Background: the field coils of a 3,600 rpm rotor are held against spin by metal braces. Each brace arm presses on the flat outer side of a coil, and something must insulate the two.

Datum: x outward and z up from the rotor's axis; y along the axis from the brace's middle.

- Coil: flat side at x = 64.3, from z = 27 to 38.6, running on past the brace both ways along y.
- Arm: flat face at x = 64.8, from z = 23 to 34, rounded off to its tip at z = 35, and 50 mm long.
- Force between them at speed: 3.3 kN.
- Everything must stay inside a radius of 77 mm.
- Class H, 180 °C; about 60 V on the coil.
- Eight per rotor, 160,000 a year.

The pad is squeezed in a 0.5 mm space, so it is a plain sheet of that thickness. The arm meets the coil over 7 × 50 mm; 3,300 N on 350 mm² is about 9 MPa. Aramid paper bears that at 180 °C, where a softer film could creep and let the coil move.

The arm's edges are where metal would cut through to the wire, so the pad overlaps them. It is 60 mm long, 5 mm past the arm at each end. In height it runs from z = 23 to 39: 4 mm beyond the arm's tip, and 4 mm below the coil's lower edge. Its outer corner then lies at √(64.8² + 39²) = 75.6 mm, still inside the 77 mm limit.

Corners have a 1 mm radius so they don't lift. A steel-rule die cuts it in one stroke, and it is glued to the coil before the brace goes on.

The part in OpenSCAD (millimetres):

```openscad
// Brace pad. Insulates a field coil from a brace's arm.

$fn = 96;

PAPER = 0.3;
CUFF = 5;
POLE_W = 78;
FIELD_BUILD = 25;
BRACE_W = 50;
// a coil's outer face, and the insulation on it
COIL_X = POLE_W / 2 + PAPER + FIELD_BUILD;
BRACE_PAD_T = 0.5;
BRACE_PAD_Z = [23, 39];
CORNER_R = 1;

// A rectangle from (u0, v0) to (u1, v1) with rounded corners.
module rect(u0, u1, v0, v1, radius) {
    translate([u0 + radius, v0 + radius])
        offset(r = radius)
            square([u1 - u0 - 2 * radius, v1 - v0 - 2 * radius]);
}

// Extrudes a (y, z) sketch along x from start to end.
module pad_x(start, end) {
    translate([start, 0, 0])
        rotate([90, 0, 90])
            linear_extrude(height = end - start)
                children();
}

pad_x(COIL_X, COIL_X + BRACE_PAD_T)
    rect(-BRACE_W / 2 - CUFF, BRACE_W / 2 + CUFF, BRACE_PAD_Z[0], BRACE_PAD_Z[1], CORNER_R);
```
